This part encloses, insulates and braces the conductors of a 1,000 A busway section. 2,000 are needed a year.

Datum: centre of the middle bar, x along it, z up.
- Five aluminium bars, 2,000 long, 100 high, 8 thick, edges fully round, stand at y = 0, ±17, ±34 mm. Their last 100 mm stay bare, with nothing in the gaps.
- Each bar has 10 mm cross holes at x = ±805 and ±845.
- Three spacers, already on the bars at x = 0, ±450, fill 90 mm across, 16 mm along, z = 0 to 55. Cover them by at least 8 mm.
- Between bars: 14 mm creepage, 8 kV impulse.
- A fault parts neighbouring bars with 130 kN/m.
- Below: 41.3 mm strut hangers, 1,500 mm apart, with 900 N at mid-span. On top: flat adhesive labels.
- Section at most 130 × 150 mm.
- −20 to 40 °C, under water at times.

Insulation, bracing and sealing all point to one solid casting without joints. I pour quartz-filled epoxy under vacuum round the bars, in an open mould with removable sides. Its expansion can be matched to aluminium.

The bare ends set the length at 1,800 mm. A height of 130 mm leaves 15 mm over and under the bars, so the fault stress is 130 / (2 × 15) = 4.3 MPa. It also leaves 10 mm over the spacers. A width of 115 mm covers their sides by 12.5 mm. Resin fills the cross holes and keys the bars.

Flat end faces would give 9 mm of creepage. Grooves 4 mm wide and 4 mm deep, running 4 mm past the bars' edges, raise it to 15.7 mm. They draft 5° to release. At the end face, edge breaks leave 8 mm above them and 9 mm below, so the stress there is 130 / 17 = 7.6 MPa.

The top is cast face down, for a smooth label surface with R3 edges. The open face becomes the flat hanger seat, with a 2 mm chamfer.

The model, in CadQuery:

```python
"""Resin body. The casting: insulation, enclosure and bracing in one. It is lifted in two webbing slings,
and its flat underside lies on strut 41.3 hangers. The origin is the middle of that underside,
65 mm below the centre of the middle bar."""

import cadquery as cq
from math import cos, radians, sin, sqrt, tan

LENGTH = 2000
BAR_H = 100
BAR_T = 8  # sized for 50 kA over 1 s from full load
BAR_COUNT = 5
BAR_PITCH = 17
BARE_END = 100
LEAD_IN = 1  # chamfer that opens the joint block's fish plates
KEY_D = 10  # holes through which the resin keys each bar
KEY_BREAK = 0.5  # chamfer on their rims
KEY_FROM_TIP = (155, 195)
BODY_W = 115
BODY_H = 130
BODY_R = 3
BODY_CHAMFER = 2  # round the underside, which is the open face of the mould
GROOVE_W = 4  # creepage groove in the end face between each two bars
GROOVE_DEPTH = 4
GROOVE_PAST = 4  # beyond the bars' edges
GROOVE_DRAFT = 5  # degrees, so that the mould's baffle draws off
COMB_COUNT = 3
COMB_W = 90  # across the bars
COMB_T = 16  # along the bars
COMB_R = 2
COMB_DRAFT = 3  # degrees
SPINE_H = 5  # over the bars' edges
TOOTH_L = 50
SLOT_PLAY = 0.2  # a side, the glue line; a slot from the steel mould strays by 0.2 in width and a bar by 0.15
SLOT_R = 2  # where the vee of its root meets its walls
SLOT_LAND = 4  # the band that is glued to the bar
SLOT_RELIEF = 20  # degrees to each side of the land, so that resin runs in and air out
MOUTH_L = 8  # lead-in of each slot
MOUTH_ANGLE = 12  # degrees
BODY_L = LENGTH - 2 * BARE_END
AXIS_Z = BODY_H / 2
SLOT_W = BAR_T + 2 * SLOT_PLAY
VEE_APEX = (sqrt(2) - 1) * BAR_T / 2  # of a square vee, over the round edge that lies in it
COMB_PITCH = BODY_L / (COMB_COUNT + 1)
BAR_Y = [(i - (BAR_COUNT - 1) / 2) * BAR_PITCH for i in range(BAR_COUNT)]  # N, L1, L2, L3, PE from the front
GAP_Y = [y + BAR_PITCH / 2 for y in BAR_Y[:-1]]
KEY_X = sorted(end * (LENGTH / 2 - back) for end in (-1, 1) for back in KEY_FROM_TIP)
COMB_X = [(i - (COMB_COUNT - 1) / 2) * COMB_PITCH for i in range(COMB_COUNT)]
BAR_PLACES = [cq.Location((0, y, AXIS_Z)) for y in BAR_Y]
COMB_PLACES = [cq.Location((x, 0, AXIS_Z + BAR_H / 2)) for x in COMB_X]


def make_bar():
    """A phase, neutral or earth bar, on edge along x, about its middle."""
    bar = cq.Workplane("YZ", origin=(-LENGTH / 2, 0, 0)).slot2D(BAR_H, BAR_T, 90).extrude(LENGTH)
    # Lead-ins on both contact faces at each tip
    plan = cq.Workplane("XY").box(LENGTH, BAR_T + 2 * LEAD_IN, 2 * BAR_H).edges("|Z").chamfer(2 * LEAD_IN)
    bar = bar.intersect(plan)
    # Resin keys
    keys = (
        cq.Workplane("XZ", origin=(0, BAR_T, 0))
        .pushPoints([(x, 0) for x in KEY_X])
        .circle(KEY_D / 2)
        .extrude(2 * BAR_T)
    )
    return bar.cut(keys).faces("<Y or >Y").edges("%CIRCLE").chamfer(KEY_BREAK)


def slot_outline(x, grow=0):
    """Outline of a comb's slot at x, with its walls and root moved outward by grow."""
    side = SLOT_W / 2
    wall = side + grow
    bottom = -TOOTH_L - grow
    root_r = BAR_T / 2 + grow
    root_y = root_r * sqrt(0.5)
    root_z = root_y - BAR_T / 2
    # Rounding between the vee and the walls
    r = SLOT_R + grow
    centre_y = side - SLOT_R
    centre_z = VEE_APEX - side - SLOT_R * tan(radians(22.5))
    mid_y = centre_y + r * cos(radians(22.5))
    mid_z = centre_z + r * sin(radians(22.5))
    vee_y = centre_y + r * sqrt(0.5)
    vee_z = centre_z + r * sqrt(0.5)
    return (
        cq.Workplane("YZ", origin=(x, 0, 0))
        .moveTo(-wall, bottom)
        .lineTo(-wall, centre_z)
        .threePointArc((-mid_y, mid_z), (-vee_y, vee_z))
        .lineTo(-root_y, root_z)
        .threePointArc((0, root_r - BAR_T / 2), (root_y, root_z))
        .lineTo(vee_y, vee_z)
        .threePointArc((mid_y, mid_z), (wall, centre_z))
        .lineTo(wall, bottom)
        .close()
    )


def make_spacer_comb():
    """Keeps the five bars at their pitch during the pour. Its origin is the root of the middle slot, teeth down."""
    # One half of a slot for flat bar 100 x 8: land, relief and flared mouth. Its root, a rounded vee, centres the bar.
    land = slot_outline(0).extrude(SLOT_LAND / 2)
    relief_grow = (COMB_T - SLOT_LAND) / 2 * tan(radians(SLOT_RELIEF))
    relief = cq.Solid.makeLoft([slot_outline(SLOT_LAND / 2).val(), slot_outline(COMB_T / 2, relief_grow).val()])

    side = SLOT_W / 2
    mouth_side = side + MOUTH_L * tan(radians(MOUTH_ANGLE))
    mouth = (
        cq.Workplane("YZ")
        .polyline([
            (-side, MOUTH_L - TOOTH_L),
            (-mouth_side, -TOOTH_L),
            (mouth_side, -TOOTH_L),
            (side, MOUTH_L - TOOTH_L),
        ])
        .close()
        .extrude(COMB_T / 2)
    )
    slot = land.union(cq.Workplane(obj=relief)).union(mouth)

    comb = (
        cq.Workplane("YZ", origin=(0, 0, (SPINE_H - TOOTH_L) / 2))
        .placeSketch(cq.Sketch().rect(COMB_W, SPINE_H + TOOTH_L).vertices().fillet(COMB_R).reset())
        .extrude(COMB_T / 2, taper=COMB_DRAFT)
    )
    for y in BAR_Y:
        comb = comb.cut(slot.translate((0, y, 0)))
    return comb.mirror("YZ", union=True)


def cast_in():
    """All that lies in the mould before the pour, each copy in its place, by kind."""
    kinds = {"bar": (make_bar(), BAR_PLACES), "comb": (make_spacer_comb(), COMB_PLACES)}
    return {kind: [piece.val().moved(place) for place in places] for kind, (piece, places) in kinds.items()}


inserts = [copy for copies in cast_in().values() for copy in copies]
body = (
    cq.Workplane("XY")
    .box(BODY_L, BODY_W, BODY_H, centered=(True, True, False))
    .edges("|Z")
    .fillet(BODY_R)
    .faces(">Z")
    .edges()
    .fillet(BODY_R)
    .faces("<Z")
    .edges()
    .chamfer(BODY_CHAMFER)
)
# Creepage grooves, which also key the resin of the site joint
for end in (-1, 1):
    end_face = cq.Plane(origin=(end * BODY_L / 2, 0, AXIS_Z), xDir=(0, 1, 0), normal=(-end, 0, 0))
    grooves = (
        cq.Workplane(end_face)
        .pushPoints([(y, 0) for y in GAP_Y])
        .slot2D(BAR_H + 2 * GROOVE_PAST, GROOVE_W, 90)
        .extrude(GROOVE_DEPTH, taper=GROOVE_DRAFT)
    )
    body = body.cut(grooves)

result = cq.Workplane(obj=body.val().cut(*inserts).clean())
```
